On top of a robot's elbow, an air valve and a regulator sit on a folded tray. They need a removable hood that sheds splashes. Datum: the middle of the tray's underside, x forward, z up, in mm.

The tray is 283 long and 136 wide. Its long sides are turned up and have M4 threads at x ±120, z 17. The valve, the regulator and their tubes reach z 85.

A cable and an air hose enter through the −y side at x −34 and 32, z 40, in rubber grommets for 24 mm holes. Two air tubes leave through the front at y 2 and 28, z 55, in grommets for 14 mm holes. The grommets suit 2 mm sheet.

The hood carries no load but its own weight. Build quantity: 300 a year.

A hood with no load can be thin, and the grommets want 2 mm, so it is 2 mm 5052 sheet. One cross-shaped blank is laser cut with all its holes, and its four walls are folded down. No tool has to be made.

The outside is 295 × 140 × 118 mm. The inner width of 136 mm fits the tray's sides, where four M4 screws hold the hood from outside. Lengthwise 4 mm stays free at each end. The open bottom lets it lift straight off once the lines are free.

Neighbouring walls end just short of each other, so that they can be folded without colliding. This leaves a slit of nearly 3 mm down each corner. It sheds splashes from above, but a water jet can get in; a tight box would need welded corners.

The hood is tumbled and powder coated.

The model, in build123d:

```python
"""Valve hood."""

from build123d import *

CLEAR = {3: 3.4, 4: 4.5, 5: 5.5, 6: 6.6, 8: 9, 10: 11, 12: 13.5, 16: 17.5, 20: 22}


def down(x=0, y=0, z=0):
    return Plane((x, y, z), (1, 0, 0), (0, 0, -1))


def near(x=0, y=0, z=0):
    return Plane((x, y, z), (1, 0, 0), (0, -1, 0))


def front(x=0, y=0, z=0):
    return Plane((x, y, z), (0, 1, 0), (1, 0, 0))


def polygon(points):
    """A face through points (x, y), or (x, y, r) for a rounded corner."""
    face = Face(Wire.make_polygon([p[:2] for p in points]))
    for x, y, r in (p for p in points if len(p) > 2):
        face = face.fillet_2d(r, [face.vertices().sort_by_distance((x, y, 0))[0]])
    return face


def rod(d, z0, z1, on=Plane.XY, at=(0, 0)):
    return Solid.make_cylinder(d / 2, z1 - z0).moved(on.location * Pos(*at, z0))


BOX_L = 295
BOX_W = 140
BOX_H = 118
HOOD_T = 2
HOOD_SCREW_X, HOOD_SCREW_Z = 120, 17
BOX_INLETS, BOX_INLET_D = ((-34, 40), (32, 40)), 24  # x, z in the near wall
BOX_OUTLETS, BOX_OUTLET_D = ((2, 55), (28, 55)), 14  # y, z in the front wall


def channel(width, height, t, length):
    """A bent U along x, open toward +z, its inner radius one thickness."""
    w = width / 2
    section = polygon([(-w, height), (-w, 0, 2 * t), (w, 0, 2 * t), (w, height), (w - t, height), (w - t, t, t), (t - w, t, t), (t - w, height)])
    return Solid.extrude(front(-length / 2) * section, (length, 0, 0))


top, gap = down(z=BOX_H).location, 4 * HOOD_T
with BuildPart() as hood:
    add(channel(BOX_W, BOX_H, HOOD_T, BOX_L - gap).moved(top))
    add(channel(BOX_L, BOX_H, HOOD_T, BOX_W - gap).moved(top * Rot(0, 0, 90)))
    add([rod(CLEAR[4], -BOX_W, BOX_W, near(x, 0, HOOD_SCREW_Z)) for x in (-HOOD_SCREW_X, HOOD_SCREW_X)], mode=Mode.SUBTRACT)
    add([rod(BOX_INLET_D, 0, BOX_W, near(x, 0, z)) for x, z in BOX_INLETS], mode=Mode.SUBTRACT)
    add([rod(BOX_OUTLET_D, 0, BOX_L, front(0, y, z)) for y, z in BOX_OUTLETS], mode=Mode.SUBTRACT)

result = hood.part
```
